The front of our cleaning robot has a steel nose plate with a rubber safety edge round it. We want a cover over the plate, which is also the visible floor of the lidar slot above.

Datum: front face of the wall behind, centre line, underside of the nose plate; y rearward.

- Nose plate: 6.35 thick, front at y = -96, corners R 126 about (±166, 30). It offers fixings at (±150, -44).
- Safety edge: its top lies at z = 0 and its face at y = -111. It takes all knocks, so the cover must stay behind it.
- Wall: flat to x = ±272, then by a short facet to (±286, 14), and on to (±291, 64).
- Lidar: 58 across, centred at y = -44, lowest point at z = 28.
- The front cover's legs, at both sides, start at y = 42.

Splashes and wiping; 300 a year.

The cover is a wide, shallow tray turned upside down, and it carries nothing but itself. At 300 a year that suits vacuum forming in ABS, with a wall of 3 mm, over one simple tool.

The top can't rise freely, because the lidar ends at z = 28. I set it at 25.4, which leaves 2.6 mm. The front stands at y = -100, so the inside clears the nose plate by about 1 mm and the safety edge still leads by 11. The side leans in by 1 mm over its height to release from the tool, and a 7 mm bevel leads to the top.

At the rear a router cuts a notch that follows the wall and its facets, with 0.5 mm of air at the front face. Two narrow strips remain and run back to the front cover's legs, with a seam of 0.6.

The fixings are M4 posts, 16 long, bonded under the top and screwed from below, so no screw shows in the slot.

The part in CadQuery (millimetres):

```python
"""Bumper shelf. Drawn where it stands in the robot, with z = 0 on the floor: the brief's datum lies at (0, -436, 100).
The body is the robot's, which is upright up to its knee and leans in above it."""

from math import cos, radians, sin
import cadquery as cq

WALL = 3  # formed covers
T6 = 6.35
GAP = 0.6
FRONT, HALF, CORNER = -515, 294, 140  # plan at the knee
FLARE = 1.7  # sides open toward the rear
BAND_LEG = -394
SLOT_WALL = -436
SLOT_HALF = 285
SLOT_FACET = 13
NOSE_Z = 100
SHELF_FRONT, SHELF_CORNER, SHELF_OFF, SHELF_POST = -536, 127, 3, 16
SHELF_TOP = NOSE_Z + T6 + SHELF_POST + WALL


def both(points):
    """A half outline and its mirror image."""
    return [*points, *((-x, y) for x, y in reversed(points))]


def shelf_ring(z, off, rear=-340):
    """The shelf's outline at height z, off outside its nominal size."""
    flare = radians(FLARE)
    half_sweep = radians(90 - FLARE) / 2
    r = SHELF_CORNER + SHELF_OFF + off
    cy = SHELF_FRONT + SHELF_OFF + SHELF_CORNER
    cx = HALF - CORNER + (CORNER - SHELF_CORNER + (cy - FRONT - CORNER) * sin(flare)) / cos(flare)
    mx, my = cx + r * sin(half_sweep), cy - r * cos(half_sweep)
    ex, ey = cx + r * cos(flare), cy - r * sin(flare)
    dx, dy = ex + (rear - ey) * sin(flare), ey + (rear - ey) * cos(flare)
    return (
        cq.Workplane("XY", origin=(0, 0, z))
        .moveTo(-cx, cy - r)
        .lineTo(cx, cy - r)
        .threePointArc((mx, my), (ex, ey))
        .lineTo(dx, dy)
        .lineTo(-dx, dy)
        .lineTo(-ex, ey)
        .threePointArc((-mx, my), (-cx, cy - r))
        .close()
        .val()
    )


def shelf_body(sink=0, past=0):
    rings = [
        shelf_ring(NOSE_Z - past, past / 18 - sink),
        shelf_ring(SHELF_TOP - 7 - 0.4 * sink, -1 - sink),
        shelf_ring(SHELF_TOP - sink, -8 - 0.4 * sink),
    ]
    return cq.Workplane(obj=cq.Solid.makeLoft(rings, True))


SHELF_NOTCH = both([
    (SLOT_HALF - SLOT_FACET + 0.2, SLOT_WALL - 0.5),
    (SLOT_HALF + 1.7, SLOT_WALL + SLOT_FACET + 1),
    (SLOT_HALF + 6, BAND_LEG + 20),
])

notch = (
    cq.Sketch()
    .polygon([*SHELF_NOTCH, SHELF_NOTCH[0]])
    .vertices("not >Y")
    .fillet(6)
    .reset()
)

behind = cq.Workplane("XY", origin=(0, BAND_LEG - GAP, NOSE_Z)).box(800, 100, 100, centered=(True, False, True))

shelf = (
    shelf_body()
    .cut(shelf_body(WALL, 5))
    .cut(behind)
    .cut(cq.Workplane("XY", origin=(0, 0, NOSE_Z - 5)).placeSketch(notch).extrude(50))
)

result = shelf
```
